- Closes the joint between a parked cleaning robot's dust port and the dock's suction port.
- Datum: centre of the dock's port, on the flat top of its boss. The boss is about 43.8 × 26 mm and its opening 36 × 18.2.
- The robot's port comes down as a rim 40 × 22.2 mm outside and 36 × 18.2 inside, its outer edge rounded by 1 mm. Parked, it stands 2.1 mm above the boss.
- The rim arrives sideways, sliding along the 18.2 mm direction.
- Wet mop pads cross above the boss and mustn't touch: 7 mm above it once the robot stands on the dock's slope, but only 3 mm as their rear edges arrive, with its wheels still on the ramp and its caster on the floor.
- Air is drawn down at up to 0.2 bar below ambient.
- The closing force may reach 10 N; more could lift the robot.
- Dust, hair and splashed water.
- 60,000 a year.

The gap is 2.1 mm and the robot can spare only 10 N, so the seal has to be soft. A foam ring 3 mm thick is squeezed by 0.9 mm, or 30 %. The rim covers about 230 mm²; with a grade that takes 30 kPa at that squeeze, the force is 7 N. At 3 mm the ring leaves 4 mm under the pads of a robot on the slope, but with a straight ramp almost nothing as they arrive. The wheels are then 6.9 mm up the ramp and the caster, 148 mm ahead of them, is on the floor, so the pads' edges, 144 mm behind the wheels and lifted by 15 mm, pass 6.9 + 6.7 + 15 = 28.6 mm above the floor; the ring's front corners reach 28.4 mm. Wet pads would brush them. So the ramp's designer is asked to carry the wheels 1 mm higher from that point to the ramp's top. The edges then pass 7.9 + 7.7 + 15 = 30.6 mm above the floor and clear the ring by 2.2 mm.

The ring is 43.6 × 25.8 mm outside and 34 × 16.2 inside. Its band of 4.8 mm reaches 1 mm inside the rim and 1.8 mm outside it, so a slightly misplaced robot still lands on foam. The outer corners have a radius of 5.8 mm and stay on the boss.

A flat ring of one thickness needs only a steel-rule die and sheet. The sheet must be closed-cell, or it would soak up water and leak air, and self-adhesive, or the rim would push the ring off the boss. The sliding rim will wear the foam, so docking cycles need a test.

The part in CadQuery (millimetres):

```python
"""Port seal. It lies on the boss at z = 0; the centre of the dock's port is at x = 0, y = 39.4."""

import cadquery as cq

PORT_W, PORT_Y = 18, (30.3, 48.5)
PORT_SEAL = 3


def prism(r, grow):
    """The port's outline with corner radius r, grown all round, as thick as the seal."""
    return (
        cq.Workplane("XY", origin=(0, sum(PORT_Y) / 2, 0))
        .rect(2 * (PORT_W + grow), PORT_Y[1] - PORT_Y[0] + 2 * grow)
        .extrude(PORT_SEAL)
        .edges("|Z")
        .fillet(r + grow)
    )


result = prism(2, 3.8).cut(prism(2, -1))
```
